Design a two-blade propeller for a 3.9 kg camera drone, turning counter-clockwise seen from above. It must lift 9.5 N at 3,750 rpm, where the drone hovers, and survive 29 N at 6,500 rpm.

Datum is the motor's flat top, 20 mm across. The motor's shaft, 4 mm in diameter, stands 3 mm out of it, and two M3 holes lie 12 mm apart. A 2 mm metal plate will go over your hub under the screw heads. The motor slopes down to 4.5 mm below the datum at 24 mm radius, and drops straight from there. The top of the arm lies 29 mm below the datum. Neighbouring rotor centres are 566 mm away, so keep under 550 mm across.

It flies in dry air and meets grass now and then. We build 2,000 of this hand a year.

Thrust and speed set the diameter. With a thrust coefficient near 0.08, usual for slender blades, 9.5 N at 62.5 turns a second needs (9.5/(0.08 × 1.225 × 62.5²))^¼ = 0.397 m. I make it 396 mm.

At 2,000 a year of one twisted shape, injection moulding fits, in nylon with 30% glass for stiffness and toughness. That is softer than a laminate, so the root is 4.8 mm thick and the blade thins to 1.1 at the tip. The blade rises about 1° outward, so that its own centrifugal pull offsets part of the thrust's bending.

The blade angle falls from 27° near the root to about 10° near the tip, since the outer parts move faster. Seen from above, the blade narrows from 45 mm at the fin to 16 near the tip. The trailing edge ends in a pointed fin at 38 mm span, outside the motor and about 11 mm above the arm. Edges keep a land of 0.8 mm, which the plastic can fill.

The hub is 20 × 14 × 5 mm, with a 4.1 mm hole that centres on the shaft and two of 3.2 mm.

CAD program (build123d, mm):

```python
"""Propeller CCW."""

import functools
from bisect import bisect
from build123d import *

PROP_HUB, PROP_HUB_W, PROP_HUB_T, PROP_HOLES, PROP_BORE, PROP_SCREW, EDGE_LAND, CAMBER = 10, 14, 5, 12, 4.1, 3.2, 0.8, 0.04
BLADE_ROOT = [(10, 6.8, 2.5, -6.8, 2.5, 4.8), (16, 6.9, 3, -7.8, 2, 4.8), (22, 7.4, 4, -11.5, -0.6, 4.6), (30, 8.5, 5, -21, -7.5, 4.2), (38, 9.5, 5.6, -36, -17.3, 3.8)]
BLADE = [BLADE_ROOT[-1], (46, 8.5, 5.8, -30, -11.1, 3.7), (62, 6, 6, -24.5, -4.7, 3.4), (100, 3.5, 6.6, -20, 0.1, 2.6), (150, 2, 7.5, -17, 3.5, 2), (182, 1.2, 8, -15, 5, 1.7),
         (191, 0.6, 8, -13.5, 5.5, 1.5), (196, -0.8, 7.9, -10, 6.3, 1.3), (198, -3, 7.5, -7, 6.9, 1.1)]
UP = (Align.CENTER, Align.CENTER, Align.MIN)


def along(table, t, column=1):
    """A smooth curve through the rows of a table that never overshoots them."""
    xs, ys = [row[0] for row in table], [row[column] for row in table]
    k = min(max(bisect(xs, t) - 1, 0), len(xs) - 2)
    rate = lambda i: (ys[i + 1] - ys[i]) / (xs[i + 1] - xs[i])

    def slope(i):
        p, q = rate(max(i - 1, 0)), rate(min(i, len(xs) - 2))
        return 2 * p * q / (p + q) if p * q > 0 else 0

    h = xs[k + 1] - xs[k]
    u = min(max((t - xs[k]) / h, 0), 1)
    return (1 + 2 * u) * (1 - u) ** 2 * ys[k] + u * (1 - u) ** 2 * h * slope(k) + u * u * (3 - 2 * u) * ys[k + 1] + u * u * (u - 1) * h * slope(k + 1)


def ease(t, start, end):
    """0 before start, 1 after end, and a smooth step between."""
    u = min(max((t - start) / (end - start), 0), 1)
    return u * u * (3 - 2 * u)


def skin(span, nose_y, nose_z, tail_y, tail_z, thick, side):
    """The upper (side 1), middle (0) or lower (-1) line of a section, which has a land at each edge and no camber next to the hub."""
    blade = ease(span, PROP_HUB, 2.5 * PROP_HUB)
    lift = (CAMBER * blade * (nose_y - tail_y) + side * (thick - EDGE_LAND) / 2) * 4 / 3
    poles = ((0, 0), (0.2 - 0.05 * blade, lift), (0.8 - 0.3 * blade, lift), (1, 0))
    return Edge.make_bezier(*(Vector(span, nose_y + (tail_y - nose_y) * u, nose_z + (tail_z - nose_z) * u + side * EDGE_LAND / 2 + high) for u, high in poles))


def aerofoil(*row):
    top, under = skin(*row, 1), skin(*row, -1)
    return Wire([top, Edge.make_line(top @ 1, under @ 1), under.reversed(), Edge.make_line(under @ 0, top @ 0)])


def stations(rows, parts):
    """The rows of a blade, with more between them on smooth curves."""
    spans = [a[0] + (b[0] - a[0]) * k / parts for a, b in zip(rows, rows[1:]) for k in range(parts)] + [rows[-1][0]]
    return [(x, *(along(rows, x, k) for k in range(1, 6))) for x in spans]


@functools.cache
def make_propeller_ccw():
    """Hub face: a 4.1 mm centre hole and two 3.2 mm holes 12 apart."""
    halves = [Solid.make_loft([aerofoil(*row) for row in stations(rows, 3)]) for rows in (BLADE_ROOT, BLADE)]
    with BuildPart() as propeller:
        Box(2 * PROP_HUB, PROP_HUB_W, PROP_HUB_T, align=UP)
        with PolarLocations(0, 2):
            add(halves)
        Hole(PROP_BORE / 2)
        with GridLocations(PROP_HOLES, 0, 2, 1):
            Hole(PROP_SCREW / 2)
    return propeller.part


result = make_propeller_ccw()
```
